- Housing of a robot-carried air gripper: holds the cylinder and guides three jaws. Heights from the mounting face; jaws at 30°, 150°, 270°. Keep it light.
- Jaws: T-section, foot 59.4 x 26.9, neck 41.9, floor at 94; slide 35.
- Wedge: arms 28 wide to radius 70, underside at 84, rising 35.1 on a 49.96 stem.
- Piston: rim 231.4 across, top at 34; crown 120 across, top at 39, with a recess 66 across at its floor and 8 deep for a boss on the roof.
- Flange joint at 10: gasket 2 thick, 240 across; twelve M10 at radius 132, ±11° and ±32° from each jaw; 8 mm dowels at radius 130, 225° and 315°.
- Adapter: M16 screws at radius 130, 90°, 210°, 330°.
- Cover: M4 at radius 55.5, same angles, face at 142.5.
- Air: two G1/4, one G1/8, 8 bar; passages at x ±37, y 124.
- M8 switches at radius 139 under the jaws at 30° and 150°, each in a holder on the barrel with two M4 at height 69.5, 14 to either side; magnets in the piston at 228° and 312° for magnetic switches.
- 5,333 N outward per jaw at height 196; coolant; 150 a year.

Sliding steel jaws and a sealed bore in a light housing point to 7075-T6, milled from billet, honed in the bore and hard anodised.

The bore is 232 mm. Its roof lies at 74.1, which stops the piston after 35.1 mm. The M16 holes leave 5.5 mm of wall beside it, so it can't grow much. A boss under the roof makes room for the stem's seal and guide ring; the 50.4 mm stem bore itself stays clear.

The T-slots are 42 and 60 mm wide, with 0.04 mm of play on each ground jaw face before anodising; the hard coat takes 0.015 of it and leaves 0.025. The head is 345 mm across, wider than the 300 mm barrel, so that the arms support the jaws when they move out. Between the arms the shoulders drop to height 103, which saves mass, and open pockets admit the M16 heads.

A three-armed well, 11 mm below the guide floor, takes the lowered wedge. The gasket seat is 1.55 mm deep and squeezes the sheet by 22 %.

The model, in build123d:

```python
"""Body."""

from collections import namedtuple
from math import radians, sqrt, tan
from build123d import *

Tapped = namedtuple("Tapped", "d pitch core thread drill")
DRILL_POINT = 140
LEAD_IN = 0.5
THREAD_LEAD_IN = 0.2
STROKE = 35
PISTON_STROKE = STROKE + 0.1  # the hooks lose 0.1 at each reversal
JAW_ANGLES = (270, 150, 30)
SHOULDER_ANGLES = (90, 210, 330)
HEIGHT = 146
FLANGE_T = 10
BARREL_D = 300
HEAD_D, TOP_Z = 345, 142.5
HEAD_Z = 82
FLAT_R = 155
SHOULDER_Z = 103
WALL_APEX, WALL_ANGLE, WALL_BEND_R = 110, 15, 170
COVE_R, RIM_R = 10, 8
BOLT_R, BOLT_HOLE_D = 130, 17  # for three ISO 4762 M16 on the 260 bolt circle
BOLT_POCKET_W, BOLT_POCKET_Z = 26, 99
STAR_R, STAR_SEAT_D, STAR_SEAT_DEPTH, STAR_BORE_D = 92.5, 32.5, 5, 25
STAR_BORE_DEPTH = 35
STAR_VENT_D, STAR_VENT_Z = 4, 130  # from each of these bores through the shoulder's wall
GROOVE_R, GROOVE_W = 139, 10  # sensor groove under each jaw
GROOVE_END_Z = 58
SENSOR_BORE_D = 8.1  # for the barrel of an M8 proximity switch, whose face is set 0.6 under the guide's floor
SADDLE_W, SADDLE_Z = 12, 75.5  # window that lays the barrel open to its holder
MAGNET_ANGLES = (228, 312)  # a T-slot for a magnetic switch at each
SWITCH_SLOT_W, SWITCH_SLOT_H, SWITCH_MOUTH_W = 6.5, 3.5, 5  # the 5 / 6.5 T-slot of drop-in cylinder switches
SWITCH_SLOT_R, SWITCH_SLOT_END_Z = 145, 76
RIM_HOLE_Y, RIM_HOLE_Z, RIM_SPOT_X, RIM_SPOT_D = 45, 105, 165, 8
RIM_HOLE = Tapped(6, 1, 5, 10, 13)
SLOT_W = 42
FOOT_SLOT_W, FLOOR_Z, FOOT_Z = 60, 94, 121
CHAMBER_D = 96
WELL_Z, WELL_W, WELL_END, WELL_CORNER_R, WELL_BLEND_R = 83, 36, 84, 11, 52  # the wedge sinks into it
BORE_D, BORE_LEAD_IN = 232, 1  # honed to Ra 0.2, and 0.4 when coated; 5.5 of wall is left at the fixing holes
PISTON_Z, PISTON_T = 11, 28  # underside and height of the piston's hub
ROOF_Z = PISTON_Z + PISTON_T + PISTON_STROKE
BOSS_D, BOSS_Z = 63, 67  # hangs from the roof and lengthens the stem's guide
STEM_BORE_D = 50.4  # clear of the stem, which runs in its guide ring alone
STEM_GROOVE_D, STEM_GROOVE_Z, STEM_GROOVE_W = 55.6, 68.8, 4.6
STEM_BAND_OD = 53
STEM_BAND_Z = 75.5
STEM_BAND_W = 5.6
BAND_ROOM = 0.1  # at each end of a guide ring
STEM_GROOVES = ((STEM_GROOVE_D, STEM_GROOVE_Z, STEM_GROOVE_W), (STEM_BAND_OD, STEM_BAND_Z - BAND_ROOM, STEM_BAND_W + 2 * BAND_ROOM))
PORT_X, PORT_Z, PORT_FACE_Y, PORT_SPOT_D = 37, 35, 141.5, 21
PORT = Tapped(13.157, 1.337, 11.8, 12, 19)  # G1/4, ISO 228
PASSAGE_D, PASSAGE_Y = 6, 124
CROSS_Z, CROSS_FACE_Y, CROSS_SPOT_D = 71.3, 143.5, 10  # opens into the bore above the edge of the raised piston's rim
CROSS_HOLE = Tapped(6, 1, 5, 9, 36)
PURGE_Y, PURGE_Z, PURGE_FACE_X, PURGE_SPOT_D, PURGE_RISE = -14, 73.5, 147, 15, 12  # beside jaw 1; it rises over the roof
PURGE_PORT = Tapped(9.728, 0.907, 8.8, 8, 11)  # G1/8, ISO 228
PURGE_PASSAGE_D, PURGE_DEPTH = 6, 70
FLANGE_SCREW_ANGLES = sorted((jaw + off) % 360 for jaw in JAW_ANGLES for off in (-32, -11, 11, 32))
FLANGE_SCREW_R = 132
FLANGE_THREAD = Tapped(10, 1.5, 8.5, 23, 28)
DOWEL_ANGLES = (225, 315)
DOWEL_HOLE_DEPTH = 13
DOWEL_PRESS_D = 7.98
GASKET_SEAT_DEPTH = 1.55
GASKET_OD = 240
GASKET_EAR_D = 28
GASKET_ROOM = 0.5
GASKET_BLEND_R = 6
JAW_H = HEIGHT - FLOOR_Z
COVER_SCREW_R = 55.5
COVER_THREAD = Tapped(4, 0.7, 3.3, 10.5, 13)
HOLDER_END = 22
HOLDER_H = 12
HOLDER_SCREW_Y = 14
HOLDER_THREAD = Tapped(4, 0.7, 3.3, 11, 13.5)
SENSED_ANGLES = JAW_ANGLES[1:]


def point_length(d):
    return d / 2 / tan(radians(DRILL_POINT / 2))


def turned(profile):
    """A solid of revolution about z from its (radius, z) corners; a third number rounds the corner."""
    with BuildPart() as part:
        with BuildSketch(Plane.XZ) as section:
            with BuildLine():
                Polyline(*[corner[:2] for corner in profile], close=True)
            make_face()
            for r, z, radius in (corner for corner in profile if len(corner) == 3):
                fillet(section.vertices().sort_by_distance((r, z, 0))[0], radius)
        revolve(axis=Axis.Z)
    return part.part


def drilled(d, depth, lead_in=0.0):
    """The room of a blind hole that runs down from z = 0 and ends in the drill's point."""
    mouth = [(d / 2 + lead_in, 0), (d / 2, -lead_in)] if lead_in else [(d / 2, 0)]
    return turned([(0, 0), *mouth, (d / 2, -depth), (0, -depth - point_length(d))])


def tapped(hole):
    """The room of a tapped hole that runs down from z = 0."""
    r, core = hole.d / 2, hole.core / 2
    return turned([(0, 0), (r + THREAD_LEAD_IN, 0), (r, -THREAD_LEAD_IN), (r, -hole.thread), (core, -hole.thread),
                   (core, -hole.drill), (0, -hole.drill - point_length(hole.core))])


def around(angles, *places):
    """Each place, repeated at each angle about the centre line."""
    return [Rot(0, 0, angle) * place for angle in angles for place in places or [Pos()]]


def cut(room, places):
    """Takes a room out of the part in hand at each place."""
    add([place * room for place in places], mode=Mode.SUBTRACT)


FROM_X = Rot(0, 90, 0)
FROM_Y = Rot(-90, 0, 0)
FROM_BELOW = Rot(180, 0, 0)
PURGE_PLACE = Pos(PURGE_FACE_X, PURGE_Y, PURGE_Z) * Rot(0, 90 + PURGE_RISE, 0)
UP = (Align.CENTER, Align.CENTER, Align.MIN)


def spot_face(d):
    """The room over a spot face at z = 0."""
    return turned([(0, 0), (d / 2, 0), (d / 2, d / 2), (0, d / 2)])


def head_outline():
    with BuildSketch() as outline:
        Circle(HEAD_D / 2)
        with PolarLocations(FLAT_R, 3, SHOULDER_ANGLES[0]):
            Rectangle(HEAD_D, HEAD_D, align=(Align.MIN, Align.CENTER), mode=Mode.SUBTRACT)
    return outline.sketch


def shoulder_outline():
    """What is lowered between two arms, about +x."""
    half = HEAD_D / 3
    x = WALL_APEX + half * tan(radians(WALL_ANGLE))
    with BuildSketch() as outline:
        Polygon((WALL_APEX, 0), (x, -half), (HEAD_D, -half), (HEAD_D, half), (x, half), align=None)
        fillet(outline.vertices().sort_by(Axis.X)[0], WALL_BEND_R)
    return outline.sketch


def three_arms(width, end, blend, corner=0.0):
    """A star with one arm along each jaw."""
    with BuildSketch() as outline:
        with PolarLocations(0, 3, JAW_ANGLES[0]):
            Rectangle(end, width, align=(Align.MIN, Align.CENTER))
        fillet(outline.vertices().sort_by_distance((0, 0, 0))[:3], blend)
        if corner:
            fillet(outline.vertices().sort_by_distance((0, 0, 0))[-6:], corner)
    return outline.sketch


def sensor_groove():
    """A round-bottomed groove about +x, with a round upper end."""
    run = BARREL_D / 2 - GROOVE_R + 1
    with BuildPart() as groove:
        with BuildSketch():
            with Locations((GROOVE_R + run / 2, 0)):
                SlotCenterToCenter(run, GROOVE_W)
        extrude(amount=GROOVE_END_Z)
        with BuildSketch(Plane.XY.offset(GROOVE_END_Z)):
            with Locations((GROOVE_R + run / 2, 0)):
                SlotCenterToCenter(run, GROOVE_W)
            split(bisect_by=Plane.XZ, keep=Keep.BOTTOM)
        revolve(axis=Axis((0, 0, GROOVE_END_Z), (1, 0, 0)), revolution_arc=180)
    return groove.part


def upright_slot(r, width, low, high, depth):
    """A round-ended upright slot about +x, from its floor at r outward."""
    with BuildPart() as slot:
        with BuildSketch(Plane.YZ.offset(r)):
            with Locations((0, (low + high) / 2)):
                SlotCenterToCenter(high - low, width, rotation=90)
        extrude(amount=depth)
    return slot.part


def gasket_outline(room=0.0):
    """A disc with an ear round each air passage."""
    with BuildSketch() as outline:
        Circle(GASKET_OD / 2 + room)
        with Locations(*[(side * PORT_X, PASSAGE_Y) for side in (1, -1)]):
            Circle(GASKET_EAR_D / 2 + room)
        roots = outline.vertices().filter_by(lambda v: v.Y > PORT_X and abs(Vector(v).length - GASKET_OD / 2 - room) < 0.01)
        fillet(roots, GASKET_BLEND_R - room)
    return outline.sketch


with BuildPart() as body:
    # Head, with three lowered shoulders between the arms
    extrude(Plane.XY.offset(HEAD_Z) * head_outline(), amount=TOP_Z - HEAD_Z)
    for place in around(SHOULDER_ANGLES, Pos(0, 0, SHOULDER_Z)):
        extrude(place * shoulder_outline(), amount=TOP_Z - SHOULDER_Z, mode=Mode.SUBTRACT)
    for z, radius in ((SHOULDER_Z, COVE_R), (TOP_Z, RIM_R)):
        level = body.edges().filter_by_position(Axis.Z, z - 0.01, z + 0.01)
        fillet(level.filter_by(lambda edge: (edge @ 0.5 - Vector(0, 0, z)).length < FLAT_R - 1), radius)

    # Barrel, gasket seat, cylinder bore, and the stem's bore with its grooves for seal and guide ring
    with Locations((0, 0, FLANGE_T)):
        Cylinder(BARREL_D / 2, HEAD_Z - FLANGE_T, align=UP)
    extrude(Plane.XY.offset(FLANGE_T) * gasket_outline(GASKET_ROOM), amount=GASKET_SEAT_DEPTH, mode=Mode.SUBTRACT)
    bore, boss, stem, mouth = BORE_D / 2, BOSS_D / 2, STEM_BORE_D / 2, FLANGE_T + GASKET_SEAT_DEPTH
    add(turned([(0, mouth), (bore + BORE_LEAD_IN, mouth), (bore, mouth + BORE_LEAD_IN * sqrt(3)), (bore, ROOF_Z),
                (boss, ROOF_Z), (boss, BOSS_Z), (stem + LEAD_IN, BOSS_Z), (stem, BOSS_Z + LEAD_IN),
                (stem, WELL_Z - LEAD_IN), (stem + LEAD_IN, WELL_Z), (0, WELL_Z)]), mode=Mode.SUBTRACT)
    for d, z, width in STEM_GROOVES:
        with Locations((0, 0, z)):
            Cylinder(d / 2, width, align=UP, mode=Mode.SUBTRACT)

    # T-slots, wedge chamber and the well under it
    with BuildSketch(*[Plane(place * Plane.YZ.location) for place in around(JAW_ANGLES, Pos(0, 0, FLOOR_Z))]):
        Rectangle(FOOT_SLOT_W, FOOT_Z - FLOOR_Z, align=(Align.CENTER, Align.MIN))
        Rectangle(SLOT_W, JAW_H, align=(Align.CENTER, Align.MIN))
    extrude(amount=HEAD_D, mode=Mode.SUBTRACT)
    with Locations((0, 0, FLOOR_Z)):
        Cylinder(CHAMBER_D / 2, JAW_H, align=UP, mode=Mode.SUBTRACT)
    extrude(Plane.XY.offset(WELL_Z) * three_arms(WELL_W, WELL_END, WELL_BLEND_R, WELL_CORNER_R),
            amount=FLOOR_Z - WELL_Z, mode=Mode.SUBTRACT)

    # Fixing holes in their open pockets
    with BuildSketch(Plane.XY.offset(BOLT_POCKET_Z)):
        with PolarLocations(FLAT_R, 3, SHOULDER_ANGLES[0]):
            SlotCenterToCenter(2 * (FLAT_R - BOLT_R), BOLT_POCKET_W)
    extrude(amount=TOP_Z - BOLT_POCKET_Z, mode=Mode.SUBTRACT)
    cut(drilled(BOLT_HOLE_D, BOLT_POCKET_Z, LEAD_IN), around(SHOULDER_ANGLES, Pos(BOLT_R, 0, BOLT_POCKET_Z)))

    # Stepped bores and cover screws in the top
    seat = STAR_SEAT_D / 2
    cut(turned([(0, 0), (seat + LEAD_IN, 0), (seat, -LEAD_IN), (seat, -STAR_SEAT_DEPTH), (0, -STAR_SEAT_DEPTH)]),
        around(SHOULDER_ANGLES, Pos(STAR_R, 0, TOP_Z)))
    cut(drilled(STAR_BORE_D, STAR_BORE_DEPTH - STAR_SEAT_DEPTH, LEAD_IN),
        around(SHOULDER_ANGLES, Pos(STAR_R, 0, TOP_Z - STAR_SEAT_DEPTH)))
    cut(drilled(STAR_VENT_D, BOLT_R - STAR_R), around(SHOULDER_ANGLES, Pos(BOLT_R, 0, STAR_VENT_Z) * FROM_X))
    cut(tapped(COVER_THREAD), around(SHOULDER_ANGLES, Pos(COVER_SCREW_R, 0, TOP_Z)))

    # At the end of each arm: sensor groove, sensor bore and tapped holes
    cut(sensor_groove(), around(JAW_ANGLES))
    with Locations(*around(JAW_ANGLES, Pos(GROOVE_R, 0, GROOVE_END_Z))):
        Cylinder(SENSOR_BORE_D / 2, FLOOR_Z - GROOVE_END_Z, align=UP, mode=Mode.SUBTRACT)
    cut(upright_slot(GROOVE_R, SADDLE_W, GROOVE_END_Z, SADDLE_Z, HOLDER_END), around(SENSED_ANGLES))
    rim = around(JAW_ANGLES, *[Pos(RIM_SPOT_X, side * RIM_HOLE_Y, RIM_HOLE_Z) * FROM_X for side in (1, -1)])
    cut(spot_face(RIM_SPOT_D), rim)
    cut(tapped(RIM_HOLE), rim)
    cut(tapped(HOLDER_THREAD), around(SENSED_ANGLES, *[
        Pos(BARREL_D / 2, side * HOLDER_SCREW_Y, SADDLE_Z - HOLDER_H / 2) * FROM_X for side in (1, -1)]))

    # T-slots for magnetic switches
    for width, depth in ((SWITCH_SLOT_W, SWITCH_SLOT_H), (SWITCH_MOUTH_W, BARREL_D / 2 - SWITCH_SLOT_R)):
        cut(upright_slot(SWITCH_SLOT_R, width, 0, SWITCH_SLOT_END_Z, depth), around(MAGNET_ANGLES))

    # Flange screws and dowels
    cut(tapped(FLANGE_THREAD), around(FLANGE_SCREW_ANGLES, Pos(FLANGE_SCREW_R, 0, FLANGE_T) * FROM_BELOW))
    cut(drilled(DOWEL_PRESS_D, DOWEL_HOLE_DEPTH, LEAD_IN), around(DOWEL_ANGLES, Pos(BOLT_R, 0, FLANGE_T) * FROM_BELOW))

    # Ports A and B, their upright passages, and B's way into the top of the bore
    ports = [Pos(side * PORT_X, PORT_FACE_Y, PORT_Z) * FROM_Y for side in (-1, 1)]
    cut(spot_face(PORT_SPOT_D), ports)
    cut(tapped(PORT), ports)
    for x, z in ((-PORT_X, PORT_Z), (PORT_X, CROSS_Z)):
        cut(drilled(PASSAGE_D, z - FLANGE_T), [Pos(x, PASSAGE_Y, FLANGE_T) * FROM_BELOW])
    cross = [Pos(PORT_X, CROSS_FACE_Y, CROSS_Z) * FROM_Y]
    cut(spot_face(CROSS_SPOT_D), cross)
    cut(tapped(CROSS_HOLE), cross)

    # Purge port, which leads into the well
    purge = around(JAW_ANGLES[:1], PURGE_PLACE)
    cut(spot_face(PURGE_SPOT_D), purge)
    cut(tapped(PURGE_PORT), purge)
    cut(drilled(PURGE_PASSAGE_D, PURGE_DEPTH), purge)

result = body.part
```
